When a wafer pod's door shuts, this part presses 26 wafers (300 mm, 0.775 mm thick) back into their seats and holds them there. Datum: the centre of the door's inner face.

The wafers are 10 mm apart. Once seated, they lie from 120 mm below to 130 mm above the centre, and the door must also work upside down. At 25 mm either side of the middle, a seated wafer's edge is 10.7 mm from the face; it arrives 3.6 mm nearer.

The flat part of the face is 84 x 280 mm. Four 7 mm posts stand on it at (±34, ±120), each with a 0.25 mm bead on its outer side, 2 mm above the face.

Press each wafer with 1 to 5 N, whatever its neighbours do. No particles, no grease, 70 °C washing, and change by hand. 20,000 a year.

Independent force means a separate spring for each wafer. A spine down the middle carries pairs of fingers at 10 mm pitch. There are 27 pairs, even about the centre, so 26 of them meet wafers whichever way up the door is.

A finger is about 25 mm long, 8.6 mm wide and 0.92 mm thick, and bends 4 mm. A pair presses with 2 x 3 x 3600 x 0.55 x 4 / 25³ = 3 N, at 1.5 x 0.92 x 4 / 25² = 0.9% strain. PEEK takes that for long and sheds little. The pads have V grooves, which catch the wafer by its rim and centre it.

A 2 mm frame, 82 x 279 mm, joins the spine's ends. At each post a slit frees a thin beam, 1.6 x 28 mm, that snaps behind the bead, so no tool is needed. It is one injection moulding, parted along the fingers' middle, clear of the wafer grooves.

The part in FreeCAD (millimetres):

```python
"""Retainer. The door's inner face is z = 0, and the part stands on it toward -z, where the wafers are; y runs up the door."""

import FreeCAD as App
import Part
from FreeCAD import Vector
from math import radians, sqrt, tan

FACE_Y = -166
WAFER_D = 300
WAFER_T = 0.775
SLOTS = 26
PITCH = 10
PUSH_BACK = 3.6  # the shut door moves a wafer so far back, and 2.1 up off its shelves into V grooves at both ends
WALL = 3
DRAFT = 1
PLAY = 0.2
PANEL_Z = -8
POST_X = 34
POST_Y = 120
POST_D = 7
JAW_L = 28
JAW_T = 1.6
JAW_GRIP = 0.15
FINGER_T, FINGER_W, PAD_X, PAD_FLANK, PRELOAD = 1, 8.6, 25, 40, 4
RETAINER_H, RETAINER_T, RETAINER_IN, SPINE_W, SPINE_H = 279, 2, 28.5, 3, 4
PAD_Z = FACE_Y + sqrt((WAFER_D / 2) ** 2 - PAD_X ** 2) - PUSH_BACK - PRELOAD - PANEL_Z + WALL  # where a free pad would touch its wafer
FINGER_LINE = [(0, FINGER_T - SPINE_H), (SPINE_W, FINGER_T - SPINE_H), (PAD_X, PAD_Z + 2), (PAD_X + 2, PAD_Z + 2)]
ORIGIN, X_AXIS, Z_AXIS = Vector(0, 0, 0), Vector(1, 0, 0), Vector(0, 0, 1)


def slope(angle):
    return tan(radians(angle))


def block(width, length, height, taper=DRAFT):
    """A drafted block, width by length at its foot."""
    x, y, inset = width / 2, length / 2, height * slope(taper)
    wedge = Part.makeWedge(-x, 0, -y, inset - y, inset - x, x, height, y, y - inset, x - inset)
    return wedge.rotated(ORIGIN, X_AXIS, 90)  # a wedge narrows along y


def prism(points, direction):
    return Part.Face(Part.makePolygon(points + points[:1])).extrude(direction)


def make_retainer():
    """A frame and a spine with one pair of fingers for each wafer. The grooves lie evenly about the door's middle,
    one more than there are slots, so that retainer and door work either way up."""
    half, back = FINGER_W / 2, FINGER_LINE[-1][1] - FINGER_T / 2
    root = PAD_Z + WAFER_T / 2 / slope(PAD_FLANK)
    lip = root - (half - 0.7) / slope(PAD_FLANK)
    outline = [(x, z - FINGER_T) for x, z in FINGER_LINE] + FINGER_LINE[::-1]
    finger = prism([Vector(x, -half, z) for x, z in outline], Vector(0, FINGER_W, 0))
    pad = block(1.6, FINGER_W, back - lip).rotated(ORIGIN, X_AXIS, 180)
    finger = finger.fuse(pad.translated(Vector(PAD_X + 0.8, 0, back)))
    groove = [(0.7 - half, lip), (half - 0.7, lip), (0, root)]
    finger = finger.cut(prism([Vector(PAD_X - 1, y, z) for y, z in groove], Vector(3, 0, 0)))
    pair = finger.fuse(finger.rotated(ORIGIN, Z_AXIS, 180)).removeSplitter()

    # a slit and a notch free a thin beam that snaps over the post's bead
    flat = POST_D / 2 - JAW_GRIP
    radius = POST_D / 2 + PLAY
    left, end = flat - 1.5, JAW_L / 2
    y = sqrt(radius ** 2 - left ** 2)
    sides = Part.makePolygon([Vector(left, -y, 0), Vector(left, -end, 0), Vector(flat, -end, 0),
                              Vector(flat, end, 0), Vector(left, end, 0), Vector(left, y, 0)])
    arc = Part.Arc(Vector(left, y, 0), Vector(-radius, 0, 0), Vector(left, -y, 0)).toShape()
    slit = Part.Face(Part.Wire(sides.Edges + [arc])).extrude(Vector(0, 0, -3))
    notch = Part.makeBox(POST_D, JAW_L, 3, Vector(flat + JAW_T, -end, -3))
    jaws = [cutter.translated(Vector(POST_X, y, 0)).rotated(ORIGIN, Z_AXIS, turn)
            for turn in (0, 180) for y in (-POST_Y, POST_Y) for cutter in (slit, notch)]

    width = 2 * POST_X + 14
    frame = Part.makeBox(width, RETAINER_H, RETAINER_T, Vector(-width / 2, -RETAINER_H / 2, -RETAINER_T))
    frame = frame.makeFillet(3, [e for e in frame.Edges if e.BoundBox.ZLength > RETAINER_T / 2])
    window = block(2 * RETAINER_IN, SLOTS * PITCH + FINGER_W + 2, RETAINER_T, -3)
    frame = frame.cut(window.rotated(ORIGIN, X_AXIS, 180))
    spine = block(SPINE_W, RETAINER_H - 2, SPINE_H - FINGER_T / 2).translated(Vector(0, 0, FINGER_T / 2 - SPINE_H))
    fingers = [pair.translated(Vector(0, (i - SLOTS / 2) * PITCH, 0)) for i in range(SLOTS + 1)]
    retainer = frame.multiFuse([spine] + fingers)
    return retainer.cut(jaws).removeSplitter()


result = make_retainer()
Part.show(result)
```
